- Seals a plastic power connector to the flat of an aluminium motor frame, to IP67.
- Datum: middle of the connector, on the frame surface.
- Connector: recess in its underside, 16.7 × 14.5 mm with rounded corners, 0.75 mm deep once screwed down. A spigot of 13.8 × 8.2 mm, centred at y = -1.7, passes through it.
- Frame: window 14 × 8.4 mm, also centred at y = -1.7. The ring must enclose this and a 2.1 mm pin relief at (-1.5, 4.2).
- Clamping: two M2.5 screws, at x = ± 10.6, outside the seal. The connector must come down hard on the frame.
- About 90 °C, splashes of oil and coolant outside.
- One per motor, 50,000 a year.

Oil and coolant point to NBR. The ring is pressed in a mould parted at its flat back, because a cut sheet could not have the rounded face that this recess needs.

- The inside is 14 × 11.8 mm. It follows the window on three sides and reaches out on the fourth to enclose the pin relief. Even if the ring slides 0.45 mm to the recess wall, it clears the relief by 0.2 mm.
- The free thickness is 1 mm in a 0.75 mm recess, a squeeze of 25%.
- Rubber changes shape, not volume. Beside the spigot the room is 1.45 × 0.75 = 1.09 mm². A square section 1.2 mm wide and 1 mm thick would overfill it and hold the connector off the frame.
- The ring is therefore 0.9 mm wide, with both upper edges rounded to R0.4. That leaves 0.83 mm², or 76% of the room, and forms a narrow bead that seals at low screw force.
- Rounding alone is not enough. A ring 1.2 mm wide with edges at R0.55 has 1.07 mm² and fills 98% of the room. Moulded 0.08 mm too thick it has 1.17 mm², and at 90 °C rubber grows by about 3% more, so it can hold the connector off the frame. The 0.9 mm ring, even 0.08 mm over in width and thickness, and hot, takes 1.02 mm² and fits. With square edges it would then take 1.09 mm², the whole of the room.

The part in build123d (millimetres):

```python
"""Power gasket."""

from build123d import *

POWER_GASKET = (14, 11.8, 2)
POWER_GASKET_W = 0.9
POWER_GASKET_T = 1
POWER_GASKET_BEAD = 0.4


def power_gasket_outline(beyond):
    length, width, radius = POWER_GASKET
    with BuildSketch() as outline:
        RectangleRounded(length + 2 * beyond, width + 2 * beyond, radius + beyond)
    return outline.sketch


with BuildPart() as gasket:
    with BuildSketch():
        add(power_gasket_outline(POWER_GASKET_W))
        add(power_gasket_outline(0), mode=Mode.SUBTRACT)
    extrude(amount=POWER_GASKET_T)
    fillet(gasket.edges().group_by(Axis.Z)[-1], POWER_GASKET_BEAD)

result = gasket.part
```
